This toothed head of a face mill cuts an 80 ±0.2 mm circle and a 90 ±0.5 degree shoulder, turning clockwise seen from behind, with 40 N m in all and up to 1 kN on one edge. From its flat back as datum, it seats on a 47 mm flange and a 27 h6 pilot 20 mm long; two opposed keys, 11.98 mm wide, stand 5.5 mm high between 15.2 and 23.2 mm from the axis, and a 35 mm washer clamps it at 23.5 mm under an 18 mm bolt head that ends at 45.5 mm and must stay behind the cutting plane. Six APMT 1604 inserts (85 degree parallelogram, 16.5 mm between ends, 9.525 mm wide, 4.76 mm thick, 11 degree flanks, 4.4 mm hole) are held by M4 × 10 screws with 60 degree heads and changed in the spindle, amid chips and coolant; 3,000 heads a year.

Pocket accuracy decides the process. A quench after milling would move the seats, so I use wear steel bought at 450 HB. It is turned, slotted, ground on bore and back, then milled tooth by tooth from those faces and nickel plated with the bore plugged. The bore so stays at 27 H7 and slides onto the h6 pilot; a coat of 0.01 mm would narrow it by 0.02 mm and could jam it.

The rim is 78 mm across, so the inserts stand 1 mm proud. The front is at 46.5 mm, which covers the bolt's head by 1 mm. A 42 mm recess takes the washer, and a slot 12.4 mm wide and 7 mm deep clears the keys' ends by 1.5 mm.

Each seat leans 5 degrees to ease the cut and is turned 0.4 degrees about its cutting corner, which keeps the raked edge on the 80 mm cylinder. Two 11 degree walls locate the insert, and a drilled relief clears their corner. The tapped hole sits 0.1 mm nearer to both walls than the insert's hole, so the screw pulls the insert home. The open gullet lets chips out and the driver in.

The part in CadQuery (millimetres):

```python
"""Cutter body."""

import cadquery as cq
from math import cos, radians, sqrt, tan

EDGE = 0.5  # usual chamfer and root radius
DRILL_POINT = 140
M4 = 4
BORE_D = 27
LEAD_IN = 1
SLOT_W, SLOT_DEPTH = 12.4, 7
BODY_H = 46.5
HUB_D, HUB_H, HUB_R = 65.5, 10, 1
NECK_D, NECK_Z, NECK_R = 58, 15.5, 9  # where the neck's two cones meet, and their blend
RIM_D, RIM_Z, RIM_R = 78, 31, 6  # where the cone meets the rim, and their blend
DISH_D, DISH_ANGLE, DISH_R = 60, 30, 20
RECESS_D, LIP_R = 42, 2
FLOOR_Z, FLOOR_R = 23.5, 1.5  # floor of the recess
LIP_Z = BODY_H - (DISH_D - RECESS_D) / 2 * tan(radians(DISH_ANGLE))
TEETH, TOOTH_ANGLE = 6, -14  # the first seat, from the drive slot
RAKE, SEAT_BEHIND = 5, 1  # axial rake, and the seat's front edge behind the centre line
TOE = 0.4  # degrees about the cutting corner, so that the raked edge cuts a square shoulder
GULLET_X, GULLET_Y, GULLET_R = 28, 29, 15  # wall, foot and the curve between them
POCKET_DEPTH = 3.5
RELIEF_AT, RELIEF_D, RELIEF_DEPTH = (32.1, 14.1), 4.8, 0.3  # wide enough to take out the corner that the end mill leaves
INSERT_L, INSERT_W, INSERT_T, INSERT_SKEW, FLANK = 16.5, 9.525, 4.76, 5, 11  # its length is that between the ends, 17.25 over the corners
CUT_D = 80
INSERT_X = sqrt((CUT_D / 2) ** 2 - (INSERT_T - SEAT_BEHIND) ** 2) - INSERT_W / 2  # its long edge lies on the cutting circle
INSERT_Y = 7.3
PULL = 0.1  # the screw stands nearer to both walls, and draws the insert against them
SCREW_AT, SCREW_MOUTH = (INSERT_X - PULL, INSERT_Y + PULL), 4.6
LEAN, SKEW = tan(radians(FLANK)), tan(radians(INSERT_SKEW))
WALL_X = INSERT_X - INSERT_W / 2 + INSERT_T * LEAN
WALL_Y = INSERT_Y + (INSERT_L / 2 - INSERT_T * LEAN) / cos(radians(INSERT_SKEW)) + (INSERT_X - WALL_X) * SKEW
SCREW_L = 10
HEAD_H = 3
BODY_OUTSIDE = [
    (HUB_D / 2, 0, HUB_R), (HUB_D / 2, HUB_H), (NECK_D / 2, NECK_Z, NECK_R),
    (RIM_D / 2, RIM_Z, RIM_R), (RIM_D / 2, BODY_H, EDGE)]
RECESS = [
    (DISH_D / 2, BODY_H, DISH_R), (RECESS_D / 2, LIP_Z, LIP_R), (RECESS_D / 2, FLOOR_Z, FLOOR_R),
    (BORE_D / 2 + EDGE, FLOOR_Z), (BORE_D / 2, FLOOR_Z - EDGE)]
BORE_MOUTH = [(BORE_D / 2, LEAD_IN), (BORE_D / 2 + LEAD_IN, 0)]
TOOTH_ANGLES = [TOOTH_ANGLE + k * 360 / TEETH for k in range(TEETH)]
SEATS = [
    cq.Location((0, 0, 0), (0, 0, 1), a)
    * cq.Location((CUT_D / 2, -SEAT_BEHIND, BODY_H), (1, 0, 0), -90 - RAKE)
    * cq.Location((0, 0, 0), (0, 0, 1), -TOE)
    * cq.Location((-CUT_D / 2, 0, 0))
    for a in TOOTH_ANGLES]


def cone_h(d, angle=DRILL_POINT):
    """Height of a drill's point or a countersink."""
    return d / 2 / tan(radians(angle / 2))


def turned(*rows):
    """An outline with its corners rounded, revolved about z."""
    points = [row[:2] for row in rows]
    half = cq.Sketch().polygon(points + points[:1])
    for r, z, *corner in rows:
        if corner:
            half = half.vertices(cq.selectors.NearestToPointSelector((r, z, 0))).fillet(*corner).reset()
    return cq.Workplane("XZ").placeSketch(half).revolve(360, (0, 0, 0), (0, 1, 0))


def tooth_space():
    """The chip gullet, insert pocket and corner relief ahead of one tooth."""
    gullet = (
        cq.Workplane(origin=(GULLET_X, GULLET_Y - RIM_D, POCKET_DEPTH))
        .box(RIM_D / 2, RIM_D, RIM_D / 2, centered=False)
        .edges("|Z").fillet(GULLET_R)
        .faces("<Z").edges().fillet(EDGE)
    )
    pocket = (  # open to the rim and to the front
        cq.Workplane(origin=(WALL_X, WALL_Y, 0))
        .polyline([(0, 0), (0, -INSERT_L), (INSERT_W, -INSERT_L), (INSERT_W, -INSERT_W * SKEW)])
        .close()
        .extrude(INSERT_T, taper=-FLANK)
    )
    relief = turned(
        (0, -RELIEF_DEPTH - cone_h(RELIEF_D)), (RELIEF_D / 2, -RELIEF_DEPTH), (RELIEF_D / 2, INSERT_T), (0, INSERT_T)
    ).translate((*RELIEF_AT, 0))
    return gullet.union(pocket).union(relief)


# drive slot
slot = cq.Workplane().box(2 * HUB_D, SLOT_W, 2 * SLOT_DEPTH).edges("|X").fillet(EDGE)
slot_mouth = cq.Workplane("YZ").polygon(4, SLOT_W + 2 * EDGE).extrude(HUB_D, both=True)  # its chamfers lead the keys in

body = turned(*BODY_OUTSIDE, *RECESS, *BORE_MOUTH).cut(slot).cut(slot_mouth)

space = tooth_space().val()
for seat in SEATS:
    body = (
        body.cut(cq.Workplane(obj=space.moved(seat)))
        .copyWorkplane(cq.Workplane(cq.Plane(seat)))
        .pushPoints([SCREW_AT])
        .cskHole(M4, SCREW_MOUTH, 90, SCREW_L + HEAD_H)  # tapped through to the tooth's back
    )

result = body
```
